An electrician racks a breaker in and out with a loose hand crank. This part is the crank's shank: it reaches through the cradle's front onto the racking screw, and its outer end carries a 5 mm thick arm with a 16 mm hole.

Distances are from the front face of the cradle's base.

- Drive a 10 mm hexagon, 14 mm long, whose shoulder is 35 mm behind the face.
- Pass through a 17 mm hole in the face.
- Keep the turning arm at least 25 mm clear of the breaker's cover, which stands 103 mm in front when disconnected.
- Transmit 15 N m: up to 120 N at the hand on a 125 mm arm.
- When not in use, slide into a second 17 mm hole and a 16 mm bearing bore, centred 64 mm behind the face, with over 200 mm of free depth.
- Indoors, handled with bare hands. One per cradle, 3,000 a year.

Reach sets the length. From the hexagon's shoulder to the cover is 35 + 103 = 138 mm; with the 5 mm arm and 27 mm of free space that makes 170 mm.

The shank is one plain cylinder, 15.9 mm in diameter. It slides into the 16 mm stowage bore, passes the 17 mm holes and fits the arm's hole for welding. S235 round bar is sawn, faced, drilled and ground, and the hexagon is broached.

The hexagon is 10.2 mm across flats and 14 mm deep, the full length of the screw's end. A 10 mm pilot hole goes 4 mm deeper, so that the broach has room for its chips.

The thinnest wall, at the hexagon's corners, is 2.1 mm. Counted as a tube with an 11.8 mm bore, it sees 27 MPa of shear at 15 N m, so mild steel is enough and needs no hardening. Zinc plating protects it in the hand and in the base.

CAD program (OpenSCAD, mm):

```openscad
// Crank socket. z runs from its inner end, where the hexagon opens, to the end that carries the arm.

$fn = 96;

PLAY = 0.2;
FREE = 0.1;
SCREW_D = 16;
HEXAGON = 10;
HEXAGON_L = 14;
CRANK_L = 170;
CRANK_PILOT = [10, 18];  // diameter, depth

eps = 0.01;

// A cylinder with both ends chamfered.
module turned(d, l, chamfer = 0.4) {
    rotate_extrude()
        polygon([
            [0, 0],
            [d / 2 - chamfer, 0],
            [d / 2, chamfer],
            [d / 2, l - chamfer],
            [d / 2 - chamfer, l],
            [0, l]
        ]);
}

module hexagon(across, l) {
    cylinder(d = across / cos(30), h = l, $fn = 6);
}

difference() {
    turned(SCREW_D - FREE, CRANK_L);
    translate([0, 0, -eps])
        cylinder(d = CRANK_PILOT[0], h = CRANK_PILOT[1] + eps);
    translate([0, 0, -eps])
        hexagon(HEXAGON + PLAY, HEXAGON_L + eps);
}
```
